Design the level bar that holds a control box between the two posts of a portal on a driverless truck. The box hangs on two such bars, one above the other.

Sideways sizes are from the truck's centre line.
- The posts' inner faces lie at ±432.9 mm. The posts are box tube, 76.2 mm lengthwise, and have a 25 mm cable hole in that face at the bar's height.
- Two round bosses, 25 mm in diameter and 41 mm long, are welded to the bar's rear face at ±195 mm and carry the box.
- Box with contents: about 30 kg, half on each bar. Allow three times that for bumps. The box is 253 mm deep, and the bars lie 300 mm apart.
- Leads and two 8 mm cables come out of the posts and must reach the box's 25 mm holes at ±120 mm, under cover all the way.
- Yearly need: 400. The place is dry, and the bar is in plain sight.

The leads decide on a hollow section: they enter at the posts and leave opposite the box's holes. S235 box tube, 76.2 x 38.1 mm with 3.2 mm walls, has ample room for them. But the bosses hold the box 41 mm off, and across that gap the bar alone would leave the leads bare. So a braided sleeve, 20 mm wide and 70 mm long, goes over the leads at each hole, from inside the bar into the box. The bar's wall, the gap and the box's 6.4 mm front take up 51 mm of it, which leaves nearly 10 mm inside at either end. A cable tie round sleeve and leads in the box keeps it from sliding out.

It stands on edge, with 76.2 mm upright, which is the stiff way for the box's weight. Each boss carries 220 N at 238 mm from the post: 52 N m over 12,300 mm³, or 4 MPa. The box also hangs behind the bars and tips back: 880 N at 187 mm, held over the 300 mm between the bars, pulls each upper boss with 275 N. That bends the bar its weak way with 65 N m over 6,000 mm³ at the cable holes, or 11 MPa. Together that makes 15 MPa, far below the 235 MPa at which S235 yields. The tall face also gives the bosses a flat seat.

The tube is sawn square to 865.7 mm, so it fits between the posts and is welded round its ends. Two 25 mm holes at ±120 mm go through the rear wall only, opposite the holes in the box; the front stays closed. Paint follows after welding.

CAD program (build123d, mm):

```python
"""Tower crossbar. z runs along it from its left end, with the truck's centre line at 432.9; x points up and y to the rear."""

from functools import cache
from math import radians, tan
from build123d import *

T1_5 = 1.52
T6 = 6.35
HALF = 425
STRADDLE = HALF + T1_5
TUBE_W, TUBE_H, TUBE_WALL, TUBE_R = 76.2, 38.1, 3.175, 6
WAY_D = 25
BOX_WAY_Y = 120  # a braided sleeve covers the leads from each hole into the box
RIGHTWARD = Rot(0, 0, 180) * Location(Plane.XZ)
SIDES = (-1, 1)
CUT = Mode.SUBTRACT


def drill(d, places, depth=None):
    """Plain holes: right through, or so deep from each place."""
    with Locations(*places):
        Hole(d / 2, depth)


def tube(length, start=0, end=0):
    """Box tube along z; bevels shorten its +y side."""
    with BuildPart() as part:
        with BuildSketch(Plane.XY.offset(-TUBE_H)):
            RectangleRounded(TUBE_W, TUBE_H, TUBE_R)
            RectangleRounded(TUBE_W - 2 * TUBE_WALL, TUBE_H - 2 * TUBE_WALL, TUBE_R - TUBE_WALL, mode=CUT)
        extrude(amount=length + 2 * TUBE_H)
        split(bisect_by=Plane((0, 0, 0), z_dir=(0, -tan(radians(start)), 1)))
        split(bisect_by=Plane((0, 0, length), z_dir=(0, -tan(radians(end)), -1)))
    return part.part


CROSSBAR_HALF = STRADDLE + T6


@cache
def make_tower_crossbar():
    with BuildPart() as part:
        add(tube(2 * CROSSBAR_HALF))
        drill(WAY_D, [Pos(0, TUBE_H / 2, CROSSBAR_HALF + s * BOX_WAY_Y) * RIGHTWARD for s in SIDES], 2 * TUBE_WALL)
    return part.part


result = make_tower_crossbar()
```
